A hollow robot wrist needs its central housing, which bends +90/-135° between two prongs 142 mm apart and carries the turning tool flange. Datum is the wrist centre. On the right, 37 mm out, a reducer output drives it: 56 mm pilot, six M4 at 24 mm radius, entered from the wrist's side. On the left, 68 mm out, a trunnion fits a 54 mm seat with four M4 on 23 × 33 mm. In front sits a 70 × 100 × 13 mm bearing, its face 89 mm forward, under a ring with eight M3 on a 112 mm circle, and behind it a ring gear 85.4 mm across and a 55 × 63 × 5 mm seal. The gear's pinion runs in a 34 mm sleeve, 36 mm long, 48 mm left of the axis and starting 18 mm forward, with a 0.5 mm shim at its front end. The sleeve is eccentric: its middle lies 0.4 mm above the pinion's. Bevel gears 31 and 17 mm across bring the drive in through the trunnion. To set the axes' zero, 4 mm gauge pins enter the left side, 44 mm forward and 26 mm down, and the front, 24 mm left and 63 mm down. A 50 mm torch cable way stays open, and grease stays in. Loads are 10 kg and 56 N m peak bending torque; 2,000 a year.

All the inner rooms are round: bearing, seal, gear and sleeve. So I cast the body solid in sand, without a core, and bore every room from the front, the rear and the two sides. A356 keeps the weight down at the end of the arm.

The shape is a head with two cheeks. They leave at least 50 mm between them for the torch cable. The left cheek is 44 mm thick because the pinion's sleeve and the bevel gears lie in it. The right one only joins the reducer, so it is milled down to 8 mm under the screw heads.

Those six screws are driven from inside. The key reaches them through 5 mm holes in the left cheek, and the trunnion later covers the holes.

The bearing's seat is cut 0.05 mm shallow, so that a screwed ring clamps the bearing firmly. Two M5 holes above the sleeve take screws that turn and lock it. Small threaded ports let grease into both gear rooms.

The model, in CadQuery:

```python
"""Wrist body."""

import math
import cadquery as cq

STOCK = 2.5
DRAFT = 1.2
LEAD_IN = 0.5
PITCH = {3: 0.5, 4: 0.7, 5: 0.8, 6: 1}
CLEARANCE = {4: 4.5}


def side(y, x=0, z=0):
    """A plane that looks to the robot's right; sketches on it are in x and z."""
    return cq.Plane((x, y, z), (1, 0, 0), (0, -1, 0))


def across(x, y=0, z=0):
    """A plane that looks forward; sketches on it are in y and z."""
    return cq.Plane((x, y, z), (0, 1, 0), (1, 0, 0))


def polar(radius, angle):
    return radius * math.cos(math.radians(angle)), radius * math.sin(math.radians(angle))


def tapped(plane, points, size, depth):
    """Tapped holes that go in along the plane's normal."""
    core = round(size - PITCH[size] + 0.01, 1)
    threads = cq.Workplane(plane).pushPoints(points).circle(size / 2).extrude(depth)
    # the tap drill goes three pitches deeper
    drilled = cq.Workplane(plane).pushPoints(points).circle(core / 2).extrude(depth + 3 * PITCH[size])
    return threads.union(drilled)


def belted(plane, circles):
    """A sketch drawn anticlockwise like a belt round circles (x, y, radius)."""
    normals = [
        math.degrees(math.atan2(v - y, u - x) - math.acos((r - s) / math.hypot(u - x, v - y)))
        for (x, y, r), (u, v, s) in zip(circles, circles[1:] + circles[:1])
    ]
    belt = cq.Workplane(plane)
    for i, (x, y, r) in enumerate(circles):
        start = normals[i - 1]
        sweep = (normals[i] - start) % 360
        first, middle, last = [
            (x + dx, y + dy) for dx, dy in (polar(r, start + sweep * f) for f in (0, 0.5, 1))
        ]
        belt = belt.lineTo(*first) if i else belt.moveTo(*first)
        belt = belt.threePointArc(middle, last)
    return belt.close()


T_MODULE = 1
T_PINION = 12
T_WHEEL = 84
NIP = 0.05
PASSAGE = 50  # clear way for the torch cable through the tool flange
B_OUTPUT_Y = -37
B_OUTPUT = 56
B_OUTPUT_SPOTS = [polar(24, a + turn) for a in (70, 90, 110) for turn in (0, 180)]
TRUNNION_Y = 68
TRUNNION_SPOTS = [(i * 23 / 2, j * 33 / 2) for i in (-1, 1) for j in (-1, 1)]
HEAD_OUTLINE = [(0, 0, 64), (-30, -60, 14), (22, -60, 14), (59, -44, 14), (59, 22, 14)]
HEAD_REAR, HEAD_PARTING, HEAD_FRONT = 57, 75, 89
T_SET_IN = 0.06
SLEEVE_THROW = 0.4
SLEEVE_SHIM = 0.5
T_OFFSET = T_MODULE * (T_PINION + T_WHEEL) / 2 - T_SET_IN
T_BEARING = (70, 100, 13)
SLEEVE_X = 18
SLEEVE_D = 34
SLEEVE_LENGTH = 36
HUB_SEAL, HUB_SEAL_X = (55, 63, 5), 58.5  # runs on the ring gear's hub
CLAMP_SPOTS = [polar(112 / 2, 22.5 + 45 * k) for k in range(8)]
BEVEL_PORT_X = -18  # places this part's grease ports behind the driver's holes
GREASE = [
    ((70, -64, 0), (0, 1, 0), 21),
    ((70, TRUNNION_Y + 1, -24), (0, -1, 0), 34),
    ((BEVEL_PORT_X, T_OFFSET, 31), (0, 0, -1), 16),
    ((BEVEL_PORT_X, T_OFFSET, -35.5), (0, 0, 1), 22),
]


def wrist_cheek(profile, y0, y1):
    """A cheek of this side view, between y0 and y1 at the head."""
    cheek = (
        cq.Workplane(side(y1 + 1))
        .polyline([point[:2] for point in profile])
        .close()
        .extrude(y1 - y0 + 2)
    )
    for x, z, radius in profile[1:-1]:
        corner = cq.selectors.NearestToPointSelector((x, (y0 + y1) / 2, z))
        cheek = cheek.edges(corner).fillet(radius)
    inset = 120 * math.tan(math.radians(DRAFT))
    plan = (
        cq.Workplane("XY")
        .polyline([
            (HEAD_PARTING, y0),
            (HEAD_PARTING, y1),
            (HEAD_PARTING - 120, y1 - inset),
            (HEAD_PARTING - 120, y0 + inset),
        ])
        .close()
        .extrude(80, both=True)
    )
    return cheek.intersect(plan)


def head_half(height):
    """The head from its parting plane forward, its far edge rounded."""
    return (
        belted(across(HEAD_PARTING), HEAD_OUTLINE)
        .extrude(height, taper=DRAFT)
        .faces(">X").edges().fillet(4)
    )


front = head_half(HEAD_FRONT + STOCK - HEAD_PARTING)
rear = head_half(HEAD_PARTING - HEAD_REAR).mirror("YZ", (HEAD_PARTING, 0, 0))

# behind the seal
boss_r = (HUB_SEAL[1] + 10) / 2
boss = cq.Workplane(obj=cq.Solid.makeCone(
    boss_r, boss_r - 4 * math.tan(math.radians(DRAFT)), 4,
    cq.Vector(HEAD_REAR + 1, 0, 0), cq.Vector(-1, 0, 0),
)).faces("<X").edges().fillet(2)

body = (
    front.union(rear)
    .union(boss)
    .union(wrist_cheek([(HEAD_PARTING, 48), (50, 47, 20), (-34, 26, 28), (-34, -26, 28), (34, -58, 20), (HEAD_PARTING, -60)], -42, -25))
    .union(wrist_cheek([(HEAD_PARTING, 33), (-35, 30, 12), (-35, -28, 12), (34, -52, 20), (HEAD_PARTING, -54)], 25, 72.5))
)

# Head: milled front, then the bearing's seat, the seal's seat and the passage
bearing_x = HEAD_FRONT - T_BEARING[2]
bearing_r = T_BEARING[1] / 2
seal_x = HUB_SEAL_X + HUB_SEAL[2]
seal_r = HUB_SEAL[1] / 2
hub_r = (HUB_SEAL[0] + 1) / 2
head_bore = (
    cq.Workplane("XY")
    .polyline([
        (HUB_SEAL_X - 5.5, 0),
        (HUB_SEAL_X - 5.5, PASSAGE / 2),
        (HUB_SEAL_X - 2.5, PASSAGE / 2),
        (HUB_SEAL_X - 2.5, hub_r),
        (HUB_SEAL_X, hub_r),
        (HUB_SEAL_X, seal_r),
        (seal_x - LEAD_IN, seal_r),
        (seal_x, seal_r + LEAD_IN),
        (seal_x, 45),
        (bearing_x, 45),
        (bearing_x, bearing_r),
        (HEAD_FRONT - LEAD_IN, bearing_r),
        (HEAD_FRONT, bearing_r + LEAD_IN),
        (HEAD_FRONT, 0),
    ])
    .close()
    .revolve(360, (0, 0, 0), (1, 0, 0))
)
body = body.cut(cq.Workplane(across(HEAD_FRONT - NIP)).circle(95).extrude(3)).cut(head_bore)

# Trunnion's face and seat
body = (
    body.cut(cq.Workplane(side(TRUNNION_Y + 1, 28, -10)).rect(170, 140).extrude(-5))
    .cut(cq.Workplane(side(TRUNNION_Y + 1)).circle(54.04 / 2).extrude(1))
    .cut(cq.Workplane(side(TRUNNION_Y)).circle(11).extrude(12))
)

# Reducer's face and seat, and the inside of its cheek
output_face = B_OUTPUT_Y - 1.5
output_seat = (
    cq.Workplane("XY")
    .polyline([
        (0, output_face - 4),
        (56, output_face - 4),
        (56, output_face),
        (B_OUTPUT / 2 + LEAD_IN, output_face),
        (B_OUTPUT / 2, output_face + LEAD_IN),
        (B_OUTPUT / 2, B_OUTPUT_Y),
        (0, B_OUTPUT_Y),
    ])
    .close()
    .revolve(360, (0, 0, 0), (0, 1, 0))
)
body = body.cut(output_seat).cut(
    cq.Workplane("XY").box(62, 20, 130).translate((26 - 62 / 2, -19, 0))
)

# Sleeve's face and bore
sleeve_end = SLEEVE_X + SLEEVE_LENGTH + SLEEVE_SHIM
sleeve_bore = (
    cq.Workplane("XY", origin=(0, T_OFFSET, SLEEVE_THROW))
    .polyline([
        (-33, 0),
        (-33, SLEEVE_D / 2 + LEAD_IN),
        (-33 + LEAD_IN, SLEEVE_D / 2),
        (sleeve_end, SLEEVE_D / 2),
        (sleeve_end, 0),
    ])
    .close()
    .revolve(360, (0, 0, 0), (1, 0, 0))
)
body = (
    body.cut(cq.Workplane(across(-36, T_OFFSET)).circle(40).extrude(3))
    .cut(sleeve_bore)
    .cut(cq.Workplane(across(sleeve_end, T_OFFSET)).circle(15.5 / 2).extrude(20))
)

# Screw holes
sleeve_top = cq.Plane((SLEEVE_X + SLEEVE_LENGTH / 2, T_OFFSET, 32.5), (1, 0, 0), (0, 0, -1))
clamp_face = cq.Plane((HEAD_FRONT, 0, 0), (0, 1, 0), (-1, 0, 0))
body = (
    body.cut(cq.Workplane(side(B_OUTPUT_Y)).pushPoints(B_OUTPUT_SPOTS).circle(CLEARANCE[4] / 2).extrude(-8))
    # a driver reaches the reducer's screws here; the trunnion covers them
    .cut(cq.Workplane(side(TRUNNION_Y)).pushPoints(B_OUTPUT_SPOTS).circle(2.5).extrude(43))
    .cut(tapped(side(TRUNNION_Y), TRUNNION_SPOTS, 4, 8))
    .cut(tapped(clamp_face, CLAMP_SPOTS, 3, 9))
    .cut(tapped(sleeve_top, [(0, -6), (0, 6)], 5, 18))
)

# Grease ports
for at, way, depth in GREASE:
    port = cq.Plane(at, normal=way)
    body = body.cut(cq.Workplane(port).circle(2).extrude(depth)).cut(tapped(port, [(0, 0)], 6, 10))

# Zero holes
body = (
    body.cut(cq.Workplane(side(TRUNNION_Y + 1, 44, -26)).circle(2).extrude(6))
    .cut(cq.Workplane(across(HEAD_FRONT - 6, 24, -63)).circle(2).extrude(6))
)

result = body
```
